A drone's hub has two parallel plates with six arm hinges between them. This is the upper one.
- Hinges every 60 degrees from +x, each fixed from above by four M3 screws at radii 140 and 170 mm, 12 mm either side of the arm's line.
- In flight each hinge loads the plate with 214 N in its own plane.
- Side walls midway between the arms, 145 mm from the centre, with tabs 7.5 x 1.5 mm on a 90 mm pitch.
- A removable hatch, 2 mm thick, must lie flush in the middle. It is about 108 x 165 mm, long side along y, with sides that curve inward by 6 mm and 8 mm corners. Other parts carry it.
- Satellite masts at three places: 131 mm out at 90 degrees, and 127 mm out at 210 and 330. Each needs an 8 mm hole and four small screws around it, on varying circles.
- The pilot must see which way is forward (-y).
- One per frame, 300 frames a year.

With the loads lying in its plane, the plate can be 2 mm phenolic laminate, the same thickness as the hatch, which makes the two flush. It is routed from sheet, so a change of mast or hatch costs no tooling.

The outer shape is a hexagon with six ears, 42 mm wide, that carry the hinge screws. The hatch opening follows the hatch's waisted outline with 1.2 mm all round, enough to lift it out without binding.

Each mast seat has an 8 mm centre hole and four diagonal slots, 10.5 x 2.5 mm, so masts with different screw circles fit. The wall slots are 11 x 1.7 mm, longer than the tabs because their ends are round.

An arrow cut through the plate at the front edge marks the heading and cannot wear off. Ovals, rectangular ports and groups of narrow slots open up the rest of the plate, and there are five spare M3 holes.

The model, in CadQuery:

```python
"""Top plate."""

import math
import cadquery as cq

M3_CLEAR = 3.2
ARMS = 6
ARM_ANGLES = [i * 360 / ARMS for i in range(ARMS)]
WALL_ANGLES = [a + 180 / ARMS for a in ARM_ANGLES]
PLATE_T = 2
HUB_APOTHEM, CORNER_REACH, CORNER_W, CORNER_R = 148.5, 176, 42, 3
WALL_APOTHEM = 145
TAB_PITCH = 90
TAB_SLOT = (11, 1.7)
ROUTER_R = 1.1  # inside corners of the ports and the arrow; the wall slots end in 0.85 mm and need a cutter of 1.7 mm or less
DECK_L, DECK_W, DECK_WAIST, DECK_R, HATCH_GAP = 169, 111, 6, 8, 1.2
MAST_SEATS = ((131, 90), (127, 210), (127, 330))
MAST_HOLE, MAST_SLOT, MAST_SLOT_R = 8, (10.5, 2.5), 11.5
OVAL = (38, 17.5)
TOP_OVALS = (34, 106)
PORT, PORTS = (16, 22), ((76, 45), (74, -41))
SIDE_SLOT, SIDE_SLOT_X, SIDE_SLOT_PITCH = (43, 3), 72.5, 9.5
NOSE_SLOT, NOSE_SLOT_Y, NOSE_SLOT_PITCH = (82, 2.5), -110, 8
AERIAL_HOLE, TOP_SPARE_HOLES = (-15, -127), (182, 25)
ARROW_HEAD, ARROW_SHAFT = (12, 9), 2.6
TOP_ARROW = (-144, 14)
PIVOT_R = 187
BASE_SCREW_X = (-17, -47)
BASE_SCREW_Y = 12


def turned(point, angle):
    """A point of a plane, turned about the origin."""
    c, s = math.cos(math.radians(angle)), math.sin(math.radians(angle))
    return point[0] * c - point[1] * s, point[0] * s + point[1] * c


def corners(pitch):
    return [(i * pitch[0] / 2, j * pitch[1] / 2) for i in (-1, 1) for j in (-1, 1)]


BASE_SCREWS = [(x, s * BASE_SCREW_Y) for x in BASE_SCREW_X for s in (-1, 1)]
HUB_SCREWS = [turned((PIVOT_R + x, y), a) for a in ARM_ANGLES for x, y in BASE_SCREWS]


def hub():
    """The hexagon with its six hinge corners, their screw holes and the slots for the walls."""
    body = (
        cq.Workplane("XY")
        .polygon(ARMS, 2 * HUB_APOTHEM / math.cos(math.pi / ARMS))
        .extrude(PLATE_T)
        .polarArray(CORNER_REACH - CORNER_W / 2, 0, 360, ARMS)
        .rect(CORNER_W, CORNER_W)
        .extrude(PLATE_T)
        .edges("|Z")
        .fillet(CORNER_R)
        .pushPoints(HUB_SCREWS)
        .circle(M3_CLEAR / 2)
        .cutBlind(PLATE_T)
    )
    for angle in WALL_ANGLES:
        body = body.cut(
            cq.Workplane("XY")
            .transformed(rotate=(0, 0, angle))
            .pushPoints([(WALL_APOTHEM, s * TAB_PITCH / 2) for s in (-1, 1)])
            .slot2D(*TAB_SLOT, 90)
            .extrude(PLATE_T)
        )
    return body


def deck_opening():
    """The hatch's waisted outline, from the DECK sizes; grown by the gap, it is the opening."""
    x, y = DECK_W / 2, DECK_L / 2
    deck = (
        cq.Workplane("XY")
        .moveTo(x, y)
        .threePointArc((0, y - DECK_WAIST), (-x, y))
        .threePointArc((-x + DECK_WAIST, 0), (-x, -y))
        .threePointArc((0, -y + DECK_WAIST), (x, -y))
        .threePointArc((x - DECK_WAIST, 0), (x, y))
        .close()
        .extrude(PLATE_T)
        .edges("|Z")
        .fillet(DECK_R)
    )
    return (
        deck.faces(">Z")
        .wires()
        .toPending()
        .offset2D(HATCH_GAP)
        .extrude(-PLATE_T, combine=False)
    )


def arrow(tip, length):
    """The heading mark, which points to the nose."""
    w, h = ARROW_HEAD
    shaft = (
        cq.Workplane("XY")
        .center(0, tip + (h / 2 + length) / 2)
        .slot2D(length - h / 2, ARROW_SHAFT, 90)
        .extrude(PLATE_T)
    )
    return (
        cq.Workplane("XY")
        .polyline([(0, tip), (w / 2, tip + h), (-w / 2, tip + h)])
        .close()
        .extrude(PLATE_T)
        .edges("|Z")
        .fillet(ROUTER_R)
        .union(shaft)
    )


plate = hub().cut(deck_opening()).cut(arrow(*TOP_ARROW))

for r, a in MAST_SEATS:
    plate = plate.cut(
        cq.Workplane("XY")
        .transformed(rotate=(0, 0, a))
        .center(r, 0)
        .circle(MAST_HOLE / 2)
        .polarArray(MAST_SLOT_R, 45, 360, 4)
        .slot2D(*MAST_SLOT)
        .extrude(PLATE_T)
    )

ports = (
    cq.Workplane("XY")
    .pushPoints([(side * x, y) for side in (-1, 1) for x, y in PORTS])
    .rect(*PORT)
    .extrude(PLATE_T)
    .edges("|Z")
    .fillet(ROUTER_R)
)

plate = (
    plate.cut(ports)
    .pushPoints([(side * TOP_OVALS[0], TOP_OVALS[1]) for side in (-1, 1)])
    .ellipse(OVAL[0] / 2, OVAL[1] / 2)
    .cutBlind(PLATE_T)
    .pushPoints([(side * SIDE_SLOT_X + i * SIDE_SLOT_PITCH, 0) for side in (-1, 1) for i in (-1, 0, 1)])
    .slot2D(*SIDE_SLOT, 90)
    .cutBlind(PLATE_T)
    .pushPoints([(0, NOSE_SLOT_Y + (i - 1.5) * NOSE_SLOT_PITCH) for i in range(4)])
    .slot2D(*NOSE_SLOT)
    .cutBlind(PLATE_T)
    .pushPoints([AERIAL_HOLE, *corners(TOP_SPARE_HOLES)])
    .circle(M3_CLEAR / 2)
    .cutBlind(PLATE_T)
)

result = plate
```
